A small servo motor's rotor has two rows of ten magnets, and each row needs a ring that carries it on the shaft and closes the magnetic path: 120,000 rings a year. The shaft's seat is 10.03 mm in diameter. The magnets are arcs of 32°, 8.8 mm long, with an inner radius of 8.9 mm, 5.7 mm across at the widest, and are to be glued on evenly spaced. Brass rings are pressed on against the outer ends, and no press force may reach the magnets. Each row passes on up to 0.28 N m, at speeds up to 6000 rpm.

The magnets turn with the ring, so the field in it hardly changes and it needn't be laminated. Solid sintered steel will do, and the press forms the ribs for nothing.

The outside is 17.7 mm, which leaves a 0.05 mm glue line under the magnets. Ten ribs, 0.5 mm wide and 0.4 mm high, stand in the 0.62 mm gaps between them and set the spacing without a fixture.

The ring is 3.85 mm thick. Half a magnet's flux, at most 1.2 T over 2.85 mm, makes 0.9 T there, so the steel isn't saturated.

At 9 mm long it is 0.2 mm longer than the magnets, so the press force goes from ring to ring. The bore is reamed to 10 mm, for 0.03 mm of interference on the shaft, and chamfered 0.3 mm at both ends to start straight.

The model, in build123d:

```python
"""Rotor core."""

from build123d import *

LEAD_IN = 0.3
POLES = 10
CORE_D, ROW_L, RIB_W, RIB_H = 17.7, 9, 0.5, 0.4
ROTOR_SEAT = 10

with BuildPart() as core:
    with BuildSketch():
        Circle(CORE_D / 2)
        with PolarLocations(CORE_D / 2, POLES, 180 / POLES):  # ribs that space the magnets
            Rectangle(2 * RIB_H, RIB_W)
        Circle(ROTOR_SEAT / 2, mode=Mode.SUBTRACT)
    extrude(amount=ROW_L)
    chamfer([e for e in core.edges().filter_by(GeomType.CIRCLE) if e.radius < CORE_D / 3], LEAD_IN)

result = core.part
```
